On a robot's sprung wheel arm, the spring stands on a shelf that sticks out sideways from the arm's main plate. Held at one edge only, the shelf would twist the arm. Design the piece that supports its free end.

Datum: the arm's pivot axis, with distances backward and upward from it.

- The pivot barrel is 26 mm in diameter, of weldable steel.
- The shelf's underside is 34 mm up and runs from 42 to 84 mm back.
- The spring presses down 63 mm back, with up to 810 N. Sideways it stands 18 mm from this piece's middle and 36 mm from the main plate's.
- The arm swings 4.6 degrees each way over a chassis plate 14 mm below the axis.
- Left and right arms both need one: 200 a year in all.

With the spring 18 mm from this piece and 36 from the main plate, two thirds of its force comes here: 540 N.

A flat plate, laser-cut from 8 mm S355 and welded at both ends, carries it straight to the barrel. Being flat, it fits left and right arms alike. Its upper edge lies under the shelf for the full 42 mm. The root has a hollow of 13.1 mm radius that sits against the barrel and locates the plate for welding.

The plate tapers toward the barrel, where it is still about 25 mm deep. The stress there is 540 × 50 / (8 × 25² / 6), about 32 N/mm², which leaves room for the weld and for shocks. The lower edge rises toward the rear, so it stays clear of the chassis as the arm swings.

The model, in FreeCAD:

```python
"""Rocker cheek. Welded from the hub to the lug's free end, so that the spring does not twist the rocker."""

import FreeCAD as App
import Part
from FreeCAD import Vector

Y = Vector(0, 1, 0)


def span(middle, size):
    return middle - size / 2, middle + size / 2


ROCKER_T = 8
SPRING_ARM = 63
ROCKER_HUB_D = 26
ROCKER_LUG_TOP = 42
ROCKER_LUG_WIDTH = 42
ROCKER_LUG = span(SPRING_ARM, ROCKER_LUG_WIDTH)  # behind the pivot
ROCKER_ROOT = [(0, -10), (0, 10)]  # where plate and cheek sit on the hub

under = ROCKER_LUG_TOP - ROCKER_T
outline = [*ROCKER_ROOT, (ROCKER_LUG[0], under), (ROCKER_LUG[1], under), (ROCKER_LUG[1], under - 14), (ROCKER_LUG[0], -4)]
points = [Vector(-x, 0, z) for x, z in outline]
p = Part.Face(Part.makePolygon(points + points[:1])).extrude(Y * ROCKER_T)
hub = Part.makeCylinder(ROCKER_HUB_D / 2 + 0.1, ROCKER_T, Vector(0, 0, 0), Y)

result = p.cut(hub)
Part.show(result)
```
